Each leg actuator has a sliding nut carrier that must not strike metal at either end of its stroke. Design the cushion; the same one should serve both ends, which makes 600 a year.

It sits in a bore of 28 mm, on a flat seat with a 16 mm hole in it. A 14 mm rod runs through the front one and a 10 mm screw through the rear one; neither may rub. The carrier's end face is 27.6 mm across, with its edge chamfered by 0.6 mm and a key groove, 6 mm wide and 2.3 mm deep, along its side. It can press with the screw's full 3,000 N. Each cushion may take up to 3 mm of the actuator's length. There is grease from the ball screw all round it.

Grease and thrust decide the material: polyurethane of 95 Shore A stands grease and is stiff enough to stay off the rod. A flat ring is enough, so I have it cut by water jet from 2 mm sheet and glue it to its seat.

The ring is 27.2 mm outside, which leaves 0.4 mm all round in the bore for the rubber to bulge. The 16 mm hole matches the seat's and is 1 mm clear of the rod until the ring is pressed. Being the same on both faces, it fits either end and cannot go in the wrong way round.

At full thrust the carrier bears on the ring between 16 and 26.4 mm, less the key groove, about 337 mm², so the pressure is 3,000 / 337 = 8.9 MPa. That is high for rubber. It is meant for the odd overrun, not for every stroke, and its life at that load is to be tested.

A front ring of nitrile rubber would rub on the rod in such an overrun. Rubber keeps its volume: the ring's 760 mm³ fills the whole 462 mm² between rod and bore once it is squeezed to 1.65 mm, and nitrile of 70 Shore A gives that much at about 3 MPa. Polyurethane of 95 Shore A, glued on one face, has a stiffness of about 80 MPa in this shape, so at full thrust it gives only 2 × 8.9 / 80 = 0.22 mm. That moves 337 × 0.22 = 74 mm³, half of it inwards over a wall 50 mm round and 1.8 mm high: 0.4 mm on average and about 0.6 mm at the crest, which leaves 0.4 mm to the rod. I order the sheet at 95 Shore A or more, for a softer one bulges further.

CAD program (CadQuery, mm):

```python
"""Bumper, cut from polyurethane sheet of 95 Shore A. A plain ring, the same on both faces; z = 0 is one of them."""

import cadquery as cq

BORE_R = 14
BUMPER = 2

inner = 8
outer = BORE_R - 0.4

result = cq.Workplane("XY").circle(outer).circle(inner).extrude(BUMPER)
```
